Short shaft for a robot wrist: it takes the drive from a mitre gear at its inner end to a belt pulley or spur gear at its outer end. Each wrist has three, so 900 a year.

All positions are along the shaft, from the mitre gears' common apex:
- mitre gear: bore 10 mm with a 3 mm keyway and an M4 set screw at 24 mm; its hub ends at 31 mm
- two ball bearings 10 × 22 × 6, at 31 to 37 mm and 46 to 52 mm
- spacer ring, bore 10.1 mm, from 52 to 61 mm, fixed with retaining compound; a lip seal runs on it
- pulley or gear: bore 10 mm with a 3 mm keyway, from 61 to 72 mm, clamped by a washer and an M4 screw

The shaft carries up to 1.8 Nm, reversing, at up to 4,300 rpm. The mitre gear adds up to about 128 N across the shaft, 21 mm from the middle of the nearer bearing; this is on the two shafts with 20-tooth gears, at 1.6 Nm. It runs in grease.

The mitre gear overhangs its bearing. At the end of its keyway, 5 mm short of the bearing's middle, that gives 128 N × 16 mm = 2.0 Nm. On the 8.2 mm that the keyway leaves, this is about 38 MPa of reversing bending. Tempered 42CrMo4 bears this easily, and its journals stay true.

I turn it from tempered bar, mill both keyways, and grind the two bearing seats in one holding so that they run in line. The seats are 5 µm over 10 mm, for a light press fit. The ends stay at 10 mm, so gear and wheel slide on.

Between the bearings a 13 mm collar, 9 mm long, gives each inner ring a shoulder. The bearings go on from opposite ends.

Both keyways are 10 mm long, centred at 24 and 66 mm. The shaft ends at 71.5 mm, half a millimetre inside the wheel, so the washer clamps the wheel and not the shaft. The M4 thread in that end is 9 mm deep.

The model, in CadQuery:

```python
"""Cross shaft."""

import cadquery as cq

BEVEL_BACK = 31
CARTRIDGE_SEAT = 52
SHAFT_D = 10
SHAFT_IN = 14
SHAFT_OUT = 71.5
COLLAR_D = 13
COLLAR_IN = 37
COLLAR_OUT = 46
BEVEL_KEY_Z, WHEEL_KEY_Z, SMALL_KEY = 24, 66, 10
KEYS = {10: (3, 1.8, 1.4), 14: (5, 3, 2.3), 19: (6, 3.5, 2.8), 22: (6, 3.5, 2.8)}  # DIN 6885, by shaft: width, depth in shaft and in hub
PITCH = {3: 0.5, 4: 0.7, 5: 0.8, 6: 1, 8: 1.25, 10: 1.5, 12: 1.75}
EDGE_BREAK = (0.3, 0.3)
TIGHT = 0.01

# steps (diameter, z from, z to), in rising z
CROSS_SHAFT = [(SHAFT_D, SHAFT_IN, BEVEL_BACK), (SHAFT_D + TIGHT / 2, BEVEL_BACK, COLLAR_IN), (COLLAR_D, COLLAR_IN, COLLAR_OUT),
               (SHAFT_D + TIGHT / 2, COLLAR_OUT, CARTRIDGE_SEAT), (SHAFT_D, CARTRIDGE_SEAT, SHAFT_OUT)]
SCREW_D, SCREW_DEPTH = 4, 9


def stepped(steps, low=EDGE_BREAK, high=EDGE_BREAK):
    """The flank of a turned piece, with a lead-in (depth, length) at each end."""
    points = [(d / 2, z) for d, *ends in steps for z in ends]
    (r0, z0), (r1, z1) = points[0], points[-1]
    return [(r0 - low[0], z0), (r0, z0 + low[1]), *points[1:-1], (r1, z1 - high[1]), (r1 - high[0], z1)]


def shaft_keyway(d, middle, length):
    w, deep, _ = KEYS[d]
    return cq.Workplane("YZ", origin=(d / 2 - deep, 0, middle)).slot2D(length, w, 90).extrude(deep + 1)


shaft = (
    cq.Workplane("XZ")
    .polyline([(0, SHAFT_IN), *stepped(CROSS_SHAFT), (0, SHAFT_OUT)])
    .close()
    .revolve(360, (0, 0), (0, 1))
)

for z in (BEVEL_KEY_Z, WHEEL_KEY_Z):
    shaft = shaft.cut(shaft_keyway(SHAFT_D, z, SMALL_KEY))

# tapped hole for the shaft end screw, with the tap drill running on below the thread
pitch = PITCH[SCREW_D]
shaft = (
    shaft.faces(">Z")
    .workplane(origin=(0, 0, SHAFT_OUT))
    .cboreHole(round(SCREW_D - pitch + 0.01, 1), SCREW_D, SCREW_DEPTH, SCREW_DEPTH + 3 * pitch)
)

result = shaft
```
